A radar boom hangs under a survey aircraft on two upright struts. This part carries one strut from the aircraft's payload rails. Datum: midway between the rails, at the height of their axes.

- Rails: two 12 mm tubes, 77.5 mm to either side, running fore and aft. The part must grip them without marking them and be able to slide when loosened.
- Strut: 17 mm tube, its top at the datum, with a 4.1 mm cross hole fore and aft, 14 mm below the top. The strut has to come off with one key while this part stays on the rails.
- Loads: 50 N downward in a hard landing; 7 N sideways at the boom, 358 mm below.
- Room: the rails' hangers begin 16 mm away toward the aircraft's middle, and the underside of the hub lies 57 mm above.
- Outdoor use, 4,000 a year.

The yoke is a short beam with a clamp at each end and a socket in the middle. That suits a die casting in A380, with a slide for the socket.

The beam is 12 mm deep and 18 mm wide, pocketed from both faces to a 3 mm web. In a hard landing 50 × 155 / 4 = 1.9 N m on about 350 mm³ is only 6 MPa, so castable walls decide its size, not strength.

Each rail lies in a bore reamed to 12.03 mm, with a 3 mm slit below it. An M3 screw 13.5 mm under the rail's axis closes the jaw. Its head faces outward, where a key can reach it, and the inner jaw is threaded, so there is no loose nut.

The socket is 17.1 mm wide and 24 mm deep, which steadies the strut against the boom's sideways pull. One M4 screw passes through boss and strut into a thread in the far wall. The boss has flats 24 mm apart for it, and clears the hangers.

CAD program (FreeCAD, mm):

```python
"""Strut yoke. The brief's datum is at z = 434; x points away from the aircraft's middle, y to the side and z up."""

import math
import FreeCAD as App
import Part
from FreeCAD import Vector

M3_CLEAR = 3.4
M4_SNUG = 4.1
LEAD_IN = 0.5  # chamfer where a pin, bush or tube enters a bore, or a tongue its fork
BOND = 0.1  # play of the strut in its socket, where a screw holds it
SLIT = 3  # clamp slits in die castings
CAST_DRAFT, POCKET_DRAFT, CAST_WALL = 1, 2, 3  # die castings: degrees outside and on cores, degrees in pockets, and their webs
BORE_STOCK = 0.25
RAIL_D = 12
RAIL_Y = 77.5
RAIL_Z = 434
CLAMP_DROP, CLAMP_HALF = 13.5, 7  # a clamp screw lies so far from its tube's axis, in jaws twice so wide
STRUT_D = 17
STRUT_TOP = 434
YOKE_BOSS_W, YOKE_END_W, YOKE_BOTTOM, STRUT_PIN_Z = 24, 18, 410, 420
YOKE_BEAM, YOKE_POCKETS = (427, 439), ((11.5, 37), (40, 66))  # an I-beam between boss and jaws


def tan(degrees):
    return math.tan(math.radians(degrees))


RAIL_BORE = RAIL_D + 0.03
ORIGIN = Vector(0, 0, 0)
X = Vector(1, 0, 0)
Y = Vector(0, 1, 0)
Z = Vector(0, 0, 1)
YZ = App.Placement(ORIGIN, App.Rotation(Vector(1, 1, 1), 120))  # turns x to y, y to z and z to x


def outline(points, inset=0, z=0):
    """A closed outline, drawn in by the inset; a third number rounds that corner."""
    if sum(a[0] * b[1] - a[1] * b[0] for a, b in zip(points, points[1:] + points[:1])) < 0:
        points = points[::-1]
    corners = []
    for before, at, after in zip(points[-1:] + points[:-1], points, points[1:] + points[:1]):
        u = Vector(at[0] - before[0], at[1] - before[1], 0).normalize()
        v = Vector(after[0] - at[0], after[1] - at[1], 0).normalize()
        bend, along = u.cross(v).z, 1 + u.dot(v)
        corner = Vector(at[0], at[1], z) + (Z.cross(u) + Z.cross(v)) * (inset / along)
        if len(at) == 3:
            radius = at[2] - math.copysign(inset, bend)
            length = radius * abs(bend) / along
            start, end = corner - u * length, corner + v * length
            centre = start + Z.cross(u) * math.copysign(radius, bend)
            middle = centre + (corner - centre).normalize() * radius
            corners.append((start, middle, end))
        else:
            corners.append((corner, None, corner))
    edges = []
    for (start, middle, end), following in zip(corners, corners[1:] + corners[:1]):
        if middle is not None:
            edges.append(Part.Arc(start, middle, end).toShape())
        edges.append(Part.LineSegment(end, following[0]).toShape())
    return Part.Wire(edges)


def both_sides(half):
    """The points of one side, and their mirror image across the first axis."""
    return half + [(p[0], -p[1], *p[2:]) for p in reversed(half)]


def turned(profile):
    face = Part.Face(outline(profile)).rotated(ORIGIN, X, 90)
    return face.revolve(ORIGIN, Z, 360)


def facing(point, direction):
    """A place whose z points along the direction: for a screw, toward its head."""
    return App.Placement(point, App.Rotation(Z, direction))


def placed(shape, place):
    return shape.transformed(place.toMatrix())


def tapered(points, start, end, taper):
    """An outline drawn from one height to another, narrowing on its way."""
    inset = abs(end - start) * tan(taper)
    return Part.makeLoft([outline(points, 0, start), outline(points, inset, end)], True, True)


def drafted(points, half, taper=CAST_DRAFT):
    """An outline on a die's parting, the YZ plane, drawn so far to both sides."""
    solid = tapered(points, 0, half, taper)
    return placed(solid.fuse(solid.mirror(ORIGIN, Z)).removeSplitter(), YZ)


def pockets(outlines, half, floor):
    """Outlines sunk from both faces of a casting, down to a floor so far from the parting."""
    hollows = []
    for points in outlines:
        hollow = tapered(points, half, floor, POCKET_DRAFT)
        hollow = hollow.makeFillet(0.6, [e for e in hollow.Edges if e.CenterOfMass.z < floor + 0.01])
        hollows += [placed(hollow, YZ), placed(hollow.mirror(ORIGIN, Z), YZ)]
    return hollows


def core_pin(d, depth):
    """What a die leaves of a bore that is finished later: its lead-in on z = 0, its floor below."""
    mouth = d / 2 - BORE_STOCK
    return turned([(0, -depth), (mouth - depth * tan(CAST_DRAFT), -depth), (mouth, -LEAD_IN - BORE_STOCK), (d / 2 + LEAD_IN, 0), (0, 0)])


def clamp_core(half):
    """What the die's halves leave of a tube's bore along x and of the slit under it; they meet on x = 0."""
    pins = [placed(core_pin(RAIL_BORE, half), facing(X * (s * half), X * s)) for s in (-1, 1)]
    wide = SLIT / 2 + half * tan(POCKET_DRAFT)
    slit = Part.Face(outline(both_sides([(-half, wide), (0, SLIT / 2), (half, wide)])))
    return slit.extrude(Vector(0, 0, -CLAMP_DROP - 6)).fuse(pins)


def clamp_cuts(half):
    """Its bore, and the screw's holes: clear on the +y side, tapped on the other."""
    bore = Part.makeCylinder(RAIL_BORE / 2, 2 * half, Vector(-half, 0, 0), X)
    tapped = Part.makeCylinder(1.5, 2 * CLAMP_HALF + 1, Vector(0, -CLAMP_HALF - 0.5, -CLAMP_DROP), Y)
    clear = Part.makeCylinder(M3_CLEAR / 2, CLAMP_HALF + 0.5, Vector(0, 0, -CLAMP_DROP), Y)
    return bore.fuse([tapped, clear])


def jaw(y, z):
    """The corners of the jaw round a tube, from its -y side to its +y side; it hangs down."""
    side = [(10, -5, 3), (CLAMP_HALF, -9, 3.2), (CLAMP_HALF, -CLAMP_DROP - 4.5, 1.5)]
    return [(y - t, z + drop, r) for t, drop, r in side] + [(y + t, z + drop, r) for t, drop, r in reversed(side)]


def yoke_socket():
    return placed(core_pin(STRUT_D + BOND, STRUT_TOP - YOKE_BOTTOM), facing(Vector(0, 0, YOKE_BOTTOM), Vector(0, 0, -1)))


YOKE_CLAMPS = [App.Placement(ORIGIN, App.Rotation(Z, a)) * App.Placement(Vector(0, RAIL_Y, RAIL_Z), App.Rotation()) for a in (0, 180)]


def yoke_casting():
    """Grips both rails and holds a strut in its middle, by one screw through it."""
    (under, top), boss, half = YOKE_BEAM, YOKE_BOSS_W / 2, YOKE_END_W / 2
    side = [(RAIL_Y - 16, top, 10), (RAIL_Y - 6, RAIL_Z + 10, 8), (RAIL_Y + 10, RAIL_Z + 10, 8), *jaw(RAIL_Y, RAIL_Z)[:1:-1], (RAIL_Y - CLAMP_HALF, under, 3.2)]
    hollows = []
    for start, end in YOKE_POCKETS:
        low, high = under + 2.3, top - 2.3
        for s in (-1, 1):
            hollows.append([(s * start, low, 1.5), (s * end, low, 1.5), (s * end, high, 1.5), (s * start, high, 1.5)])
    middle = turned([(0, 0), (boss + 0.6, 0), (boss + 0.6, top - YOKE_BOTTOM - 0.3, 1.5), (0, top - YOKE_BOTTOM + 0.5)])
    middle.translate(Vector(0, 0, YOKE_BOTTOM))
    middle = middle.common(Part.makeBox(YOKE_BOSS_W, 2 * YOKE_BOSS_W, 2 * top, Vector(-boss, -YOKE_BOSS_W, -top)))  # flats for the screw
    yoke = drafted(side + [(-y, *rest) for y, *rest in reversed(side)], half)
    yoke = yoke.fuse(middle).removeSplitter()
    yoke = yoke.cut(pockets(hollows, half, CAST_WALL / 2))
    yoke = yoke.cut([yoke_socket(), *[placed(clamp_core(half), place) for place in YOKE_CLAMPS]])
    return yoke.removeSplitter()


yoke = yoke_casting()
yoke = yoke.cut([placed(clamp_cuts(YOKE_END_W / 2), place) for place in YOKE_CLAMPS])
yoke = yoke.cut(Part.makeCylinder((STRUT_D + BOND) / 2, 40, Vector(0, 0, STRUT_TOP - 40)))
yoke = yoke.cut(Part.makeCylinder(2, YOKE_BOSS_W, Vector(-YOKE_BOSS_W / 2, 0, STRUT_PIN_Z), X))
yoke = yoke.cut(Part.makeCylinder(M4_SNUG / 2, YOKE_BOSS_W / 2, Vector(0, 0, STRUT_PIN_Z), X))

result = yoke.removeSplitter()
Part.show(result)
```
